Fluoropolymer tubes carry titrant to and from a burette. This hand-tightened part holds a tube's end in its port. Heights are from the port's flat floor.

- Ports: M6 x 1. Two are 7 mm deep and one is 13 mm. The lowest 1.5 mm is plain, 5 mm across.
- Tube: 2.5 mm outside. Its end is flared to 4.6 mm, 0.5 mm thick, and seals on the floor. The flare is made after this part is on the tube.
- The two shallow ports are 24 mm apart, under a cover whose top is at 10 mm and has 6.6 mm holes.
- Fingers tighten it to 0.1 to 0.3 N m. It has to hold 2 bar.
- Acids, alkalis and ethanol may wet it.
- Each instrument has three, which makes 4,500 a year.

With 4,500 a year I mould it in polypropylene, thread included. The material resists acids, alkalis and ethanol, and the liquid itself meets only the tube.

A nose, 4.7 mm across and 1.5 mm long, passes the plain foot of the port and presses the flare on the floor. The liquid pushes back with only 0.2 x 16.6 = 3.3 N, so finger torque is ample.

The deep port sets the thread's length. It runs 11.5 mm, from 2 to 13.5 mm above the floor, so the flare seats before the head meets the port's mouth. In the shallow ports 5 mm of it engages, or five turns.

The head is 10 mm across and lies wholly above the cover. Neighbouring heads leave 14 mm between them for fingers, and twelve grooves give grip.

The bore is 2.6 mm, 0.05 mm clear of the tube all round. It needn't pass the flare, which is made later. Toward the tail it widens to 3.2 mm, so that the core pin draws out.

The model, in CadQuery:

```python
"""Fitting, nose down. Height 0 is the nose's end, 0.5 mm above the port's floor, as the tube's flare lies between."""

from math import radians, tan
import cadquery as cq


def flutes(count, r, z0, z1, radius, draft):
    """Grip grooves round a wall of radius r at z0 that narrows toward z1."""
    height = z1 - z0
    groove = (
        cq.Workplane("XZ")
        .polyline([(0, 0), (radius, 0), (radius + height * tan(radians(0.6)), height), (0, height)])
        .close()
        .revolve(360, (0, 0, 0), (0, 1, 0))
        .rotate((0, 0, 0), (0, 1, 0), -draft)
        .translate((r + radius / 2, 0, z0))
    )
    return [groove.rotate((0, 0, 0), (0, 0, 1), 360 * k / count) for k in range(count)]


# M6 flat-bottom fitting
fitting = (
    cq.Workplane("XZ")
    .polyline([(1.3, 0), (2.35, 0), (2.4, 1.5), (3, 1.5), (3, 13), (3.2, 14.2), (5, 16), (4.8, 26.5), (1.6, 26.5), (1.3, 2.9)])
    .close()
    .revolve(360, (0, 0, 0), (0, 1, 0))
    .faces(">Z")
    .edges(cq.selectors.RadiusNthSelector(-1))
    .fillet(0.8)
)
for flute in flutes(12, 5, 16.5, 27, 0.7, 1):
    fitting = fitting.cut(flute)

result = fitting
```
